This ring joins a satellite to its launcher. Heights are from the underside of the satellite's deck.

- Clamp band: 372 mm V-flange, flank 15°, meeting the adapter at −10. Key pin: 6 mm, radius 168, at 45°, standing 20 mm above the adapter.
- Sandwich deck: 373 mm hole, lower skin 1.52 thick, core recessed to 441 mm diameter from 1.52 to 11.52. Twelve M5 bolts come from above on radius 205.
- Thrust tube: bore 355.6, lower end at 32, twelve radial M5 screws at 66.
- Momentum wheel: base 319.8 mm, enters from below and seats at 66; eight M5 on radius 154. Its 292 mm cover flange passes on upward.
- Closure disc: 350 × 3 mm, against height 0; eight M4 and two M8 × 1 switches on radius 168.
- Four cable passages for 20 mm bushes at 48. The space under the disc must vent.
- Load: 216 kg at 20 g, 42 kN axially.
- One a year.

The flange, the seats and the tube's spigot share one axis, so I turn the ring from 6061-T6 and drill it in a jig.

The neck above the V-flange is 362 mm outside and 352 inside. Its 5,600 mm² bear 42 kN at under 8 MPa. Two 4.5 mm vents pierce it and hardly matter.

A ledge of 440 mm, 10 thick, lies in the core's recess and takes the deck bolts' threads. Above it, a spigot of 354.8 mm enters the tube, leaving 0.4 all round for epoxy, because a rolled tube is never quite round. The wall there is 17.4 mm, enough for blind M5 threads.

At 66 the bore steps from 320 to 296 mm. That makes a 12 mm thick seat for the wheel bolts, lets the base in from below and lets the cover flange through. The disc sits inside the 352 mm lip, clear of the adapter.

The key pin's hole is 6.2 mm, which leaves 0.1 all round. At 6 mm, the pin's own size, there would be no play, and the pin could jam as the satellite leaves its launcher.

CAD program (CadQuery, mm):

```python
"""Launcher ring."""

import math
import cadquery as cq

GAUGE_PANEL = 1.52
UNC_2 = 2.18  # the thread #2-56
PITCH = {UNC_2: 0.454, 3: 0.5, 4: 0.7, 5: 0.8, 6: 1, 8: 1, 10: 1, 12: 1}  # M8 to M12 are the fine threads of fittings and connectors
CORE_DRILL = {d: round(20 * (d - pitch)) / 20 for d, pitch in PITCH.items()}
CORE = 23
DECK = CORE + 2 * GAUGE_PANEL
PLUG_HOLE = 20
RING_D, RING_DROP, RING_LIP, RING_NECK_D, RING_LIP_BORE = 372, 10, 3, 362, 352
RING_BORE, RING_SEAT_Z, RING_SEAT_BORE, RING_TOP = 320, 66, 296, 78  # the wheel is bolted under the seat
LEDGE_D, LEDGE_T, RING_BOLT_R = 440, 10, 205  # the deck stands on this ledge, and is bolted through to it
RING_SCREW_R, RING_CABLE_Z, KEY_D, KEY_PLAY, KEY_DEEP = 168, 48, 6, 0.2, 12  # the adapter's key pin enters the ring, and slides out freely at separation
SEPARATION_ANGLE = 36
RING_VENT_D, RING_VENT_Z, RING_VENT_ANGLE = 4.5, -3, 33
TUBE_BORE = 355.6
TUBE_SCREW_Z = 66
TUBE_SCREWS = 12
TUBE_Z = DECK + 6
SPIGOT_R = TUBE_BORE / 2 - 0.4  # epoxy fills what the rolled tube leaves, before its screws are drawn
WHEEL_BOLT_R = 154  # the wheel comes out downward through this ring
FRONT = 225


def polar(r, angle):
    return r * math.cos(math.radians(angle)), r * math.sin(math.radians(angle))


def circle_of(r, count, start=0):
    return [polar(r, start + 360 * k / count) for k in range(count)]


def upward(points, z=0):
    """Points on a level plane, to be drilled upward."""
    return cq.Workplane("XY", origin=(0, 0, z)).pushPoints(points)


def inward(r, z, angle):
    """A point on an upright face, to be drilled toward the axis."""
    return cq.Workplane(cq.Plane(origin=(*polar(r, angle), z), xDir=(0, 0, 1), normal=(*polar(-1, angle), 0)))


def holes(places, d, depth):
    return places.circle(d / 2).extrude(depth)


def tapped(places, d, depth):
    """Blind threads, drilled three pitches deeper."""
    return holes(places, d, depth).union(holes(places, CORE_DRILL[d], depth + 3 * PITCH[d]))


RING_BOLTS = circle_of(RING_BOLT_R, 12, 15)
RING_SCREWS = circle_of(RING_SCREW_R, 8, 22.5)
WHEEL_BOLTS, KEY_AT = circle_of(WHEEL_BOLT_R, 8, 22.5), polar(RING_SCREW_R, 45)
SEPARATION_AT = [polar(RING_SCREW_R, FRONT + s * SEPARATION_ANGLE) for s in (-1, 1)]

flank, ledge = (RING_D - RING_NECK_D) / 2 * math.tan(math.radians(15)), GAUGE_PANEL + LEDGE_T  # clamp band V-flange
profile = [
    (RING_LIP_BORE / 2, -RING_DROP), (RING_D / 2, -RING_DROP), (RING_D / 2, RING_LIP - RING_DROP), (RING_NECK_D / 2, RING_LIP - RING_DROP + flank),
    (RING_NECK_D / 2, 0), (RING_D / 2, 0), (RING_D / 2, GAUGE_PANEL), (LEDGE_D / 2, GAUGE_PANEL), (LEDGE_D / 2, ledge), (RING_D / 2, ledge), (RING_D / 2, TUBE_Z), (SPIGOT_R, TUBE_Z),
    (SPIGOT_R, RING_TOP - 1), (SPIGOT_R - 1, RING_TOP), (RING_SEAT_BORE / 2, RING_TOP), (RING_SEAT_BORE / 2, RING_SEAT_Z), (RING_BORE / 2, RING_SEAT_Z),
    (RING_BORE / 2, 1), (RING_BORE / 2 + 1, 0), (RING_LIP_BORE / 2, 0),
]
ring = (
    cq.Workplane("XZ").polyline(profile).close().revolve(360, (0, 0, 0), (0, 1, 0))
    .cut(holes(upward(RING_BOLTS, GAUGE_PANEL), 5, LEDGE_T))
    .cut(holes(upward(WHEEL_BOLTS, RING_SEAT_Z), 5, RING_TOP - RING_SEAT_Z))
    .cut(tapped(upward(RING_SCREWS), 4, 9))
    .cut(tapped(upward(SEPARATION_AT), 8, 8))
    .cut(holes(upward([KEY_AT]), KEY_D + KEY_PLAY, KEY_DEEP))
)
for k in range(TUBE_SCREWS):
    ring = ring.cut(tapped(inward(SPIGOT_R, TUBE_SCREW_Z, 15 + 360 * k / TUBE_SCREWS), 5, 10))
for angle in (0, 90, 180, 270):
    ring = ring.cut(holes(inward(SPIGOT_R, RING_CABLE_Z, angle), PLUG_HOLE, 20))
for s in (-1, 1):
    ring = ring.cut(holes(inward(RING_NECK_D / 2, RING_VENT_Z, FRONT + s * RING_VENT_ANGLE), RING_VENT_D, RING_NECK_D - RING_LIP_BORE))

result = ring
```
